The dust bin of a robot vacuum has a hinged cover, held shut at the front by one thumb latch. It should snap shut by itself and open with a light press. 100,000 a year.

From the latch's pin axis, with y forward and z up:
- Pin: 2 mm steel, between two lugs on the cover, 10 mm apart
- Cover: top at z = −2.2, underside at −3.8, front edge at y = −0.8
- Ledge on the bin: 14 mm wide, front face at y = 0, underside at z = −7.6, where it stands 1.1 mm out from the bin's wall
- Return spring: 4 mm outside, 3.2 inside, standing at y = −8.3 on a seat at z = −6.6; about 1.7 N when fitted at 7 mm
- Room while the bin is in the robot and the latch shut: robot's lid at z = +2.3, wall at y = +2.6, floor at z = −10.6

A foam gasket pushes the cover up. Dust gets everywhere, and the bin may be rinsed.

There are only 2.3 mm above the pin, so the latch is a flat rocker: a thumb pad behind the pin and a hook below it. Pressing the pad down swings the hook forward.

The hook reaches 0.9 mm under the ledge. The pad can tip 12 degrees before its end meets the cover. That moves the hook 7.65 × sin 12° = 1.6 mm, and it clears the ledge by 0.7 mm. The hook's lower face is a ramp, so closing the cover pushes it aside.

The pad is 20 mm wide for a thumb, 8.2 long and 1.6 thick. A 2.7 mm spigot beneath it centres the spring. At rest, a heel bears on the cover's front edge, so the spring cannot turn the hook too far in.

I mould it in acetal, which slides on the ledge and on the pin without grease and does not mind water. The arm is 9.4 mm wide, leaving 0.3 mm at each lug, with a 2.1 mm bore. It is moulded on its side, which forms the hook without a slide.

The model, in build123d:

```python
"""Bin latch. A rocker: thumb pad behind the pin, a heel that rests on the cover's edge, and a ramped hook below.

It is drawn where it sits in the robot, with z = 0 on the floor: the pin's axis is at y = 57.3, z = 66.2.
"""

from math import cos, radians, sin
from build123d import *

THIN = 1.6  # inner pieces
DRAFT = 0.6  # degrees
PIN_D = 2
BIN_Y = (-45.5, 56.5)
BIN_Z = (11, 61)
COVER_GAP = 1.4
Z_COVER = BIN_Z[1] + COVER_GAP
KNUCKLE_W = 9.4
LATCH_AT, LATCH_R, LATCH_PAD, LATCH_OPEN = (57.3, 66.2), 2.1, (20, 12.3), 12  # a press on its pad rocks the hook off the ledge
Y_LEDGE = 57.3
Z_LEDGE = 58.6
LATCH_BITE = 0.9
LATCH_SPRING_D = 4
LATCH_WIRE = 0.4
Y_LATCH_SPRING = 49


def outline(*corners):
    """A polygon; a corner's third number rounds it."""
    with BuildSketch() as sketch:
        Polygon(*[corner[:2] for corner in corners], align=None)
        for x, y, *radius in corners:
            if any(radius):
                fillet(sketch.vertices().sort_by_distance((x, y, 0))[0], radius[0])
    return sketch.sketch


def rect(x0, x1, y0, y1, r=0):
    return outline((x0, y0, r), (x1, y0, r), (x1, y1, r), (x0, y1, r))


def discs(d, *points):
    with BuildSketch() as sketch:
        with Locations(*(points or [(0, 0)])):
            Circle(d / 2)
    return sketch.sketch


def prism(sketch, z0, z1, draft=0, on=Plane.XY):
    """The sketch, true to size at z0, extruded to z1. A positive draft narrows it on the way."""
    solids = []
    for face in [f for one in (sketch if isinstance(sketch, list) else [sketch]) for f in one.faces()]:
        solid = Solid.extrude(Pos(0, 0, z0) * face, (0, 0, z1 - z0))
        if draft:
            sides = [side for side in solid.faces() if abs(side.normal_at().Z) < 0.5]
            solid = solid.draft(sides, Plane((0, 0, z0), z_dir=(0, 0, z1 - z0)), draft)
        solids.append(on.location * solid)
    return Part(solids)


def attach(shape, pair=False, mode=Mode.ADD):
    """Adds a feature to the piece in hand; pair: on the left as well."""
    solids = [s for one in (shape if isinstance(shape, list) else [shape]) for s in one.solids()]
    add(solids + [s.mirror(Plane.YZ) for s in solids if pair], mode=mode)


def remove(shape, pair=False):
    attach(shape, pair, Mode.SUBTRACT)


def pad(sketch, z0, z1, draft=0, on=Plane.XY, pair=False):
    attach(prism(sketch, z0, z1, draft, on), pair)


def pocket(sketch, z0, z1, draft=0, on=Plane.XY, pair=False):
    remove(prism(sketch, z0, z1, draft, on), pair)


def latch_pad_under():
    """The height of the underside of the latch's pad, whose tip meets the cover when it is pressed."""
    return LATCH_AT[1] + (Z_COVER + THIN - LATCH_AT[1] + LATCH_PAD[1] * sin(radians(LATCH_OPEN))) / cos(radians(LATCH_OPEN))


(y, z), under, (wide, long), hook = LATCH_AT, latch_pad_under(), LATCH_PAD, Z_LEDGE - 0.05
back, tip = Y_LEDGE + 0.2, Y_LEDGE - LATCH_BITE
arm = outline((y - long + 2, under), (y - 1.5, under), (y - 0.5, z - 1), (BIN_Y[1], z - 2), (BIN_Y[1], Z_COVER + 0.2), (back, Z_COVER - 0.4), (back, hook), (tip, hook), (tip, hook - 0.4),
              (back + 0.1, hook - 2.4), (back + THIN, hook - 2.4, 0.6), (back + THIN, z), (y, under + THIN), (y - long + 2, under + THIN))
with BuildPart() as latch:
    pad([arm, discs(2 * LATCH_R, LATCH_AT)], 0, KNUCKLE_W / 2, DRAFT, on=Plane.YZ, pair=True)
    pad(rect(y - long, y - LATCH_R - 2, under, under + THIN), 0, wide / 2, DRAFT, on=Plane.YZ, pair=True)
    pad(discs(LATCH_SPRING_D - 2 * LATCH_WIRE - 0.5, (0, Y_LATCH_SPRING)), under + 0.3, under - 1.5, 5)
    pocket(discs(PIN_D + 0.1, LATCH_AT), -wide, wide, on=Plane.YZ)

result = latch.part
```
